A rigid oil line runs over the back of a cranked boom, between two hoses.

- Datum: the point where the line's two long straights would cross. One comes up to it at 32.4 degrees, the other falls away at 20.3 degrees.
- The boom's back curves between them; the line's axis keeps 28 mm off it, at a radius of 734 mm.
- First hose: joins 941 mm before the datum, coming square to the boom, with its end 120 mm off the line.
- Second hose: joins in line, 1,732 mm past the datum.
- Clamps hold a 20 mm outside diameter.
- Both ends take cutting-ring unions.
- Flow 33 L/min, up to 250 bar. Falling stones.
- 80 a year.

Steel tube stands stones better than hose and stays in its clamps. The outside is set at 20 mm, so the wall is the choice. With 2.5 mm the bore is 15 mm and 33 L/min flows at 3.1 m/s. At 250 bar the wall sees 25 · 15/5 = 75 MPa, which mild steel S235 carries. Precision tube suits the cutting rings, which need a true outside.

The pipe lies in one plane and has two bends. The first turns it from the hose end into the boom's direction: 90 degrees at a 60 mm radius, three times the diameter. It leaves 60 mm of straight tube for the union. The second is the long 734 mm curve through 52.7 degrees that follows the boom's back. After it the tube runs straight to the far end. Stretched out, it is about 2.72 m of tube in one length, with no joint on the boom.

CAD program (CadQuery, mm):

```python
"""Tilt pipe. The origin is the pin at the boom's foot; the brief's datum lies at x = 1234.8, y = 913.8."""

import math
import cadquery as cq

BOOM_PLATE = 16
BOOM_BACK = ((-35, 56), (1240, 865, 690), (3020, 208))
PIPE_D = 20
PIPE_WALL = 2.5
PIPE_BEND = 60
PIPE_STUB = 120
PIPE_HEIGHT = 28
TILT_PIPE_X = (440, 2860)


def way(angle):
    return cq.Vector(math.cos(math.radians(angle)), math.sin(math.radians(angle)))


def heading(a, b):
    return math.degrees(math.atan2(b[1] - a[1], b[0] - a[0]))


def step(point, length, angle):
    return point[0] + length * way(angle).x, point[1] + length * way(angle).y


def on_line(a, b, x):
    return x, a[1] + (b[1] - a[1]) * (x - a[0]) / (b[0] - a[0])


def beside(path, by):
    """The path moved to its left."""
    angles = [heading(a, b) for a, b in zip(path, path[1:])]
    out = []
    for p, before, after in zip(path, angles[:1] + angles, angles + angles[-1:]):
        turn = math.remainder(after - before, 360)
        out.append((*step(p, by / math.cos(math.radians(turn / 2)), before + turn / 2 + 90), *(r - math.copysign(1, turn) * by for r in p[2:])))
    return out


PIPE_LINE = beside(BOOM_BACK, BOOM_PLATE + PIPE_HEIGHT)
BACK_ANGLES = [heading(a, b) for a, b in zip(BOOM_BACK, BOOM_BACK[1:])]


def pipe_foot(x):
    corner = on_line(*PIPE_LINE[:2], x)
    return step(corner, PIPE_STUB, BACK_ANGLES[0] + 90), (*corner, PIPE_BEND)


TILT_PIPE = (*pipe_foot(TILT_PIPE_X[0]), PIPE_LINE[1], on_line(*PIPE_LINE[1:], TILT_PIPE_X[1]))
path = TILT_PIPE
d = PIPE_D

line = cq.Workplane("XY").moveTo(*path[0])
for a, p, b in zip(path, path[1:], path[2:]):
    before, after = heading(a, p), heading(p, b)
    turn = math.remainder(after - before, 360)
    reach = p[2] * math.tan(math.radians(abs(turn) / 2))
    line = line.lineTo(*step(p, -reach, before)).tangentArcPoint(step(p, reach, after), relative=False)
line = line.lineTo(*path[-1])

result = (
    cq.Workplane(cq.Plane(origin=(*path[0], 0), normal=way(heading(*path[:2]))))
    .circle(d / 2)
    .circle(d / 2 - PIPE_WALL)
    .sweep(line)
)
```
